Two small solenoid valves sit on a plastic base, which is screwed to an aluminium deck. Air crosses this joint in four separate circuits, and one seal must keep them apart. Positions are x, y in mm from the centre of the base.
- Supply: deck hole (−15, 0) to base hole (−12, 0).
- Pilot: deck hole (0, 0) to base holes (−7.5, 0) and (3, 0).
- Vent: base hole (7.5, 0) to deck hole (−14.5, −6), whose mouth is 3 mm wide.
- Sensor: deck hole (15, 0) to a 3 mm base hole (17.5, −3.5).
- The slanted deck holes at x = ±15 open 2 mm wide and 2.8 mm long, along x. The others are 1.2 to 1.5 mm.
- The base will have a pocket 1.0 mm deep to suit your outline, and closes flat on the deck.
- The base measures 44 × 21 mm.
- Dry air at 1.0 MPa, proof tested at 1.5 MPa; 10 to 45 °C.
- Quantity: 10,000 a year.

Each circuit gets its own closed loop, and the space inside the loop is the airway, so neither deck nor base needs milled channels. Pressure inside pushes the rubber outward against the pocket's wall.

Lips are 1 mm wide and 1.3 mm high. Closed to 1.0 mm they are squeezed by 0.3 / 1.3 = 23%, and can bulge into the airway as they flatten.

Supply and pilot run straight, in channels 2.2 mm wide. The vent can't: a straight line between its holes would cut into the pilot loop. It goes down from its valve to y = −5.8 and then left, in an L. The long leg is 4 mm wide to take the 3 mm mouth. The sensor's channel is 3.4 mm wide, for its 3 mm hole.

Three bridges, 1 mm wide, join the loops, so one piece is laid in instead of four and no loop can be forgotten. NBR is pressed in a two-part mould, which suits a flat part of constant height.

The part in CadQuery (millimetres):

```python
"""Base gasket."""

import math

import cadquery as cq

PILOT_H = 11
PLINTH_H = 3.5
DECK_H = PILOT_H + PLINTH_H
LINK_X = 24.5
LINK_REACH = 5
RISER_X = LINK_X + LINK_REACH
DECK_PORT_X = RISER_X - DECK_H  # where the two 45 degree airways come out
VENT_PORT = (-14.5, -6)
GASKET_W = 1
GASKET_H = 1.3
CHANNEL_W, CHANNEL_SHIFT, VENT_CHANNEL_Y = 2.2, 0.3, -5.8
VALVE_PITCH = 15
SIDE_PORT_R = 4.5
POST_X = 17.5
TOWER_Y = -3.5
SIDES = (-1, 1)
VALVES = [(s * VALVE_PITCH / 2, 0) for s in SIDES]  # fill, vent
SIDE_PORTS = [(x - SIDE_PORT_R, y) for x, y in VALVES]  # air enters both valves here, so that it presses their tips shut
FILL_IN, VENT_IN = [(x - CHANNEL_SHIFT, y) for x, y in SIDE_PORTS]
FILL_OUT, VENT_OUT = [(x + CHANNEL_SHIFT, y) for x, y in VALVES]
VENT_ELBOW = (VENT_OUT[0], VENT_CHANNEL_Y)
CHANNELS = [  # airways under the valve base, as (centre, centre, width): supply, pilot, the vent's two legs, sensor
    ((-DECK_PORT_X - 0.7, 0), FILL_IN, CHANNEL_W), (FILL_OUT, VENT_IN, CHANNEL_W), (VENT_OUT, VENT_ELBOW, CHANNEL_W),
    ((VENT_PORT[0], VENT_CHANNEL_Y), VENT_ELBOW, 4), ((DECK_PORT_X, 0), (POST_X, TOWER_Y), 3.4)]
BRIDGES = [((-10.8, 0), (-8.8, 0)), ((8.8, 0), (12.8, 0)), ((0, -1.6), (0, -3.3))]  # make one piece of the four loops


def slot(start, end, width):
    (x0, y0), (x1, y1) = start, end
    length = math.hypot(x1 - x0, y1 - y0) + width
    angle = math.degrees(math.atan2(y1 - y0, x1 - x0))
    return (
        cq.Workplane("XY")
        .center((x0 + x1) / 2, (y0 + y1) / 2)
        .slot2D(length, width, angle)
        .extrude(GASKET_H)
    )


def gasket_outline():
    outline = cq.Workplane("XY")
    for start, end, width in [*[(a, b, w + 2 * GASKET_W) for a, b, w in CHANNELS], *[(a, b, GASKET_W) for a, b in BRIDGES]]:
        outline = outline.union(slot(start, end, width))
    return outline


gasket = gasket_outline()
for start, end, width in CHANNELS:
    gasket = gasket.cut(slot(start, end, width))

result = gasket
```
